A lift-up door covers one row of breakers in a wall enclosure and shows their switch positions while shut. 120,000 are needed a year. Sizes in mm from the door's centre, level with the upper and lower edges of its curved face: X across, Y up, Z outward.
- Recess: 238 × 115.8, with a low arched sill along its lower edge and a finger scoop at the middle. The shut door rests on the sill, which is 5.8 high at the middle and has its face at Z −8.5.
- Hinge: fixed pins 6 wide at Y 49.4, Z −3.4, tips 234.2 apart. The recess's upper edge is at least 8.4 from their axis.
- Corner pockets: 25 along Y, 3.2 inward from the side walls, floors at Z −20. Their side walls have shallow seats at Y ±45, Z −16.5.
- Switch handles reach Z 4 across the middle 45 of the height.
- Opens at 5 to 20 N, passes 90°, stays up unaided.
- Gaps under 1 mm when shut; drips may not reach the middle 218 of the width.
- No loose hinge or latch parts.

Being see-through and springy at once points to polycarbonate, injection moulded with a smoked tint. The shell is 2.4 mm thick and bulges 10.5 mm, which clears the handles.

Each 3 mm cheek ends in two ears that thin to about 1.3 mm. Lower beads, 0.8 mm high, latch in the seats. Upper beads, 1 mm high, drag on the side walls and click out over the front when the door is up. The upper rim stops at 224 mm width, short of the cheeks, because they have to spring with the ears. Opening force is to be tested.

Blind holes of 6.3 mm take the pins. A flared groove leads each pin in over a 1 mm barb with the door held 30 degrees open. Above the hinge the door is rounded to 8.2 mm radius, so it turns inside the recess's edge.

A 3 mm gutter in the rim drains beyond both ends of the protected width. The lower flange rises in the middle, which leaves a lip of about 3 mm for the finger.

The part in FreeCAD (millimetres):

```python
"""Door."""

from math import radians, tan

import FreeCAD as App
import Part
from FreeCAD import Vector

SIDES = (-1, 1)
DRAFT = 1
RIB_DRAFT = 0.5
SHUT_DRAFT = 3
RIB = 1.2
FIT, STEP = 0.3, 0.1  # play between mouldings, and the step where two parts of a mould meet
BLEND = 0.6
RECESS_W = 238
DOOR_W, DOOR_H, DOOR_BULGE, DOOR_WALL = RECESS_W - 2 * FIT, 115, 10.5, 2.4
CHEEK_T, CHEEK_Z, CHEEK_R = 3, -7, 1.8
EAR_Y, EAR_ROOT, EAR_TIP, EAR_Z, EAR_R, EAR_T = 45, 19, 10, -19, 2.5, 1.3
DOOR_RIM_W, DOOR_RIM_Z = 224, -7  # the rim ends beyond the middle 218, which has to stay dry, but short of the cheeks, which have to spring
GUTTER_W, GUTTER_H = 3, 3.2  # in the rim: it takes drips that pass the door's upper edge out to both sides
FLANGE_Z, LIFT_W, EDGE_LIFT, FLANGE_LIFT = -8.5, 84, 1, 3.5
PIVOT_Y, PIVOT_Z, PIN_D, PIN_GRIP, SWING_R = 49.4, -3.4, 6, 1.6, 8.2
FIT_ANGLE, PIN_SNAP, PIN_LEAD, PIN_BARB_W = 30, 0.7, 11, 3  # held so far open, the door snaps over its pins
BEAD_Z, BEAD_D, BEAD_TOP, CATCH_H, STAY_H = -16.5, 4.2, 0.8, 0.8, 1

X, Y, Z = Vector(1, 0, 0), Vector(0, 1, 0), Vector(0, 0, 1)


def block(length, width, z_tip, z_root, draft=RIB_DRAFT):
    """A drafted block, length x width at z_tip, that widens toward z_root."""
    rise = abs(z_tip - z_root)
    grow = rise * tan(radians(draft))
    x, y = length / 2, width / 2
    part = Part.makeWedge(-x - grow, 0, -y - grow, -y, -x, x + grow, rise, y + grow, y, x)
    part.Placement = App.Placement(Vector(0, 0, z_root), App.Rotation(X, 90 if z_tip > z_root else -90))
    return part


def door_arc(inset):
    """The cylinder that the door's face lies on, inset from it."""
    radius = ((DOOR_H / 2) ** 2 + DOOR_BULGE ** 2) / (2 * DOOR_BULGE)
    arc = Part.makeCylinder(radius - inset, 2 * DOOR_W)
    arc.Placement = App.Placement(Vector(-DOOR_W, 0, DOOR_BULGE - radius), App.Rotation(Y, 90))
    return arc


def lifted_strip(y0, y1, lift):
    """The outline of a strip across the door from y0 to y1, which rises by lift in the middle."""
    half = DOOR_W / 2 - CHEEK_T - DOOR_WALL
    edges = []
    for side, y, y_next in ((-1, y0, y1), (1, y1, y0)):
        start, end = side * LIFT_W / 2, -side * LIFT_W / 2
        along = Vector(-side, 0, 0)
        spline = Part.BSplineCurve()
        spline.interpolate(Points=[Vector(start, y, 0), Vector(0, y + lift, 0), Vector(end, y, 0)],
                           InitialTangent=along, FinalTangent=along)
        edges.append(spline.toShape())
        edges += Part.makePolygon([Vector(end, y, 0), Vector(-side * half, y, 0),
                                   Vector(-side * half, y_next, 0), Vector(end, y_next, 0)]).Edges
    return Part.Wire(edges)


def pivot_eyes():
    """The blind hole in each cheek, and the flared groove from behind in which the pin rides over a ramped barb."""
    depth, funnel = PIN_GRIP + FIT, SWING_R + 1
    points = [(0, -PIN_D / 2 - STEP), (funnel, -PIN_D / 2 - 1), (funnel, PIN_D / 2 + 1), (0, PIN_D / 2 + STEP)]
    profile = Part.makePolygon([Vector(x, y, -depth) for x, y in points + points[:1]])
    groove = Part.Face(profile).extrude(Vector(0, 0, 2 * depth))
    barb = Part.makeBox(4 * PIN_D, PIN_BARB_W, PIN_D, Vector(-2 * PIN_D, -PIN_BARB_W / 2, -PIN_D))
    barb = barb.rotated(Vector(), Y, PIN_LEAD).translated(Vector((PIN_D + FIT) / 2, 0, PIN_SNAP - PIN_GRIP))
    # Turned so that the seam of the hole falls in the open groove, beside the barb
    hole = Part.makeCylinder((PIN_D + FIT) / 2, 2 * depth, Vector(0, 0, -depth)).rotated(Vector(), Z, 45)
    right = groove.cut(barb).fuse(hole).removeSplitter()
    eyes = [right.mirror(Vector(), Z), right]
    for side, eye in zip(SIDES, eyes):
        eye.Placement = App.Placement(Vector(side * DOOR_W / 2, PIVOT_Y, PIVOT_Z), App.Rotation(X, FIT_ANGLE) * App.Rotation(Y, 90))
    return eyes


half, side_x = DOOR_H / 2, DOOR_W / 2
cheek = [(half, 0), (half - FIT, CHEEK_Z), (EAR_Y + EAR_TIP / 2, EAR_Z), (EAR_Y - EAR_TIP / 2, EAR_Z), (half - EAR_ROOT, CHEEK_Z)]
inside = [(side_x - CHEEK_T - FIT, DOOR_BULGE), (side_x - CHEEK_T, CHEEK_Z), (side_x - EAR_T - FIT, CHEEK_Z - 4), (side_x - EAR_T, EAR_Z - 1)]

# A bulged shell between two cheeks, with a springy ear at each corner
arc = Part.Arc(Vector(-side_x, -half, 0), Vector(-side_x, 0, DOOR_BULGE), Vector(-side_x, half, 0)).toShape()
outline = Part.makePolygon([Vector(-side_x, y, z) for y, z in cheek + [(-y, z) for y, z in reversed(cheek)]])
door = Part.Face(Part.Wire([arc] + outline.Edges)).extrude(Vector(DOOR_W, 0, 0))
door = door.makeFillet(EAR_R, [e for e in door.Edges if e.BoundBox.XLength > side_x and e.CenterOfMass.z < CHEEK_Z + STEP])
door = door.makeFillet(CHEEK_R, [e for e in door.Edges if type(e.Curve) == Part.Circle and e.Length > DOOR_H])

points = inside[::-1] + [(-x, z) for x, z in inside]
room = Part.Face(Part.makePolygon([Vector(x, half + 1, z) for x, z in points + points[:1]]))
room = room.extrude(Vector(0, -DOOR_H - 2, 0)).common(door_arc(DOOR_WALL))
room = room.makeFillet(BLEND, [e for e in room.Edges if type(e.Curve) == Part.Ellipse])

# Round the pivot each cheek keeps its full thickness
up = Vector(-FIT, 0, DOOR_BULGE - CHEEK_Z).normalize()
centre = Vector(inside[1][0], PIVOT_Y, CHEEK_Z) + up * (PIVOT_Z - CHEEK_Z)
pad = Part.makeCylinder(SWING_R + FIT, CHEEK_T, centre, Vector(DOOR_BULGE - CHEEK_Z, 0, FIT))
room = room.cut(pad).cut(pad.mirror(Vector(), X))
door = door.cut(room)

# Upper rim with its gutter; above the pivot the door is rounded, to clear the recess as it swings
rim = block(DOOR_RIM_W, GUTTER_H + RIB, DOOR_RIM_Z, -FIT)
door = door.fuse(rim.translated(Vector(0, half - (GUTTER_H + RIB + STEP) / 2, 0)))
gutter = block(DOOR_RIM_W + 1, GUTTER_W, -GUTTER_H, 1, DRAFT)
door = door.cut(gutter.rotated(Vector(), X, -90).translated(Vector(0, half, DOOR_RIM_Z + RIB + GUTTER_W / 2)))
arc = Part.Arc(Vector(0, 0, -SWING_R), Vector(0, SWING_R, 0), Vector(0, 0, SWING_R)).toShape()
outline = Part.makePolygon([Vector(0, 0, SWING_R), Vector(0, 0, half), Vector(0, 2 * SWING_R, half),
                            Vector(0, 2 * SWING_R, -half), Vector(0, 0, -half), Vector(0, 0, -SWING_R)])
swing = Part.Face(Part.Wire([arc] + outline.Edges)).extrude(Vector(2 * DOOR_W, 0, 0))
door = door.cut(swing.rotated(Vector(), X, -SHUT_DRAFT).translated(Vector(-DOOR_W, PIVOT_Y, PIVOT_Z)))

# Lower flange, lifted in the middle behind a lip for the finger
root, tip = FIT - half, 2 * FIT - half
sections = [lifted_strip(tip, tip + RIB, FLANGE_LIFT).translated(Vector(0, 0, FLANGE_Z)),
            lifted_strip(root, root + RIB + 2 * FIT, FLANGE_LIFT).translated(Vector(0, 0, 3))]
door = door.fuse(Part.makeLoft(sections, True, True).common(door_arc(DOOR_WALL / 2)))
edge = Part.Face(lifted_strip(-half - 5, -half - STEP, EDGE_LIFT))
for side in SIDES:
    door = door.cut(edge.extrude(Vector(0, 0, side * DOOR_BULGE)))

# Pivot eyes; the lower beads latch the door shut, the upper ones hold it open
door = door.cut(pivot_eyes())
beads = []
for y, height in ((-EAR_Y, CATCH_H), (EAR_Y, STAY_H)):
    for side in SIDES:
        beads.append(Part.makeCone(BEAD_D / 2, BEAD_TOP / 2, height, Vector(side * side_x, y, BEAD_Z), Vector(side, 0, 0)))
door = door.fuse(beads)

result = door.removeSplitter()
Part.show(result)
```
